Between a toy's wheel and its ratchet drum sits a disc that ties the two together. All dimensions are in mm from the axle's centre.

- It fills one 6 mm layer, with flat neighbours on both faces.
- The axle, 6.8 across, runs through the middle.
- Two rivets come from the wheel's side at 12 from the centre, opposite each other. Their barbs must catch inside this layer and not stand out of the far face.
- The drum has two tapered pegs, 3.9 wide and 4 long, at (6, 6) and (−6, −6).
- Torque between wheel and drum: up to 0.105 N m.
- In other builds a round band of 2 mm runs on its rim.
- Main holes follow the building system: 7 wide, counterbored 9.2 × 2 on both faces. Small holes are 4 wide.
- Needed: 40,000 a year.

Four rivet holes at 12 mm and one in the middle let the wheel go on in any quarter turn. Each is counterbored on both faces, so the barbs open inside the far counterbore and the drum still lies flat.

Four 4 mm holes at (±6, ±6) take the drum's pegs. The pegs stand 8.5 mm out, so 0.105 N m puts 105 / 17 = 6 N on each, which ABS bears easily.

The disc is 35 mm across: the outer counterbores end at 16.6 mm from the centre, just inside the bottom of the band groove at 16.7. The groove is round, for the 2 mm band. Four 3.6 mm through holes on the diagonals core out the material between the rivet holes. It is injection moulded, with slides for the groove.

The model, in CadQuery:

```python
"""Pulley."""

import cadquery as cq

PITCH = 12
THICK = 6  # one layer
HOLE = 7
CBORE, CBORE_DEEP = 9.2, 2
SMALL = 4  # the holes between the rivet holes
LEAD_IN, SMALL_LEAD_IN = 0.2, 0.4
ROUND = 0.4  # outside edges
PULLEY, BAND_CORD, BAND_R = 35, 2, 17.7
PULLEY_CORE, PULLEY_CORE_R = 3.6, 13.5


def revolved(half):
    """A hole about z, symmetric about the XY plane, from the upper half of its profile."""
    points = [(r, -z) for r, z in half[::-1]] + half
    return cq.Workplane("XZ").polyline(points).close().revolve(360, (0, 0, 0), (0, 1, 0))


def socket():
    """A rivet hole about z through a layer that is centred on the origin, counterbored on both faces."""
    face, floor = THICK / 2, THICK / 2 - CBORE_DEEP
    mouth = CBORE / 2
    return revolved([(HOLE / 2, floor), (mouth, floor), (mouth, face - LEAD_IN), (mouth + 2 * LEAD_IN, face + LEAD_IN), (0, face + LEAD_IN)])


def small_hole():
    """The small hole through a layer that is centred on the origin."""
    return revolved([(SMALL / 2, THICK / 2 - SMALL_LEAD_IN), (SMALL / 2 + 2 * SMALL_LEAD_IN, THICK / 2 + SMALL_LEAD_IN), (0, THICK / 2 + SMALL_LEAD_IN)])


def grooved_disc(diameter, groove_r, cord):
    """A disc one layer thick, with a round groove for a tyre or a band."""
    groove = cq.Workplane("XZ").moveTo(groove_r, 0).circle(cord / 2).revolve(360, (0, 0, 0), (0, 1, 0))
    return (
        cq.Workplane("XY")
        .circle(diameter / 2)
        .extrude(THICK / 2, both=True)
        .edges("%CIRCLE")
        .fillet(ROUND - 0.1)
        .cut(groove)
    )


def small_disc():
    """The small pulley without its rivet holes."""
    hole = small_hole().val()
    holes = cq.Workplane("XY").rarray(PITCH, PITCH, 2, 2).eachpoint(lambda loc: hole.moved(loc))
    core = (
        cq.Workplane("XY")
        .polarArray(PULLEY_CORE_R, 45, 360, 4)
        .circle(PULLEY_CORE / 2)
        .extrude(THICK, both=True)
    )
    return grooved_disc(PULLEY, BAND_R, BAND_CORD).cut(holes).cut(core)


rivet_hole = socket().val()
rivet_holes = (
    cq.Workplane("XY")
    .pushPoints([(0, 0), (PITCH, 0), (0, PITCH), (-PITCH, 0), (0, -PITCH)])
    .eachpoint(lambda loc: rivet_hole.moved(loc))
)

result = small_disc().cut(rivet_holes)
```
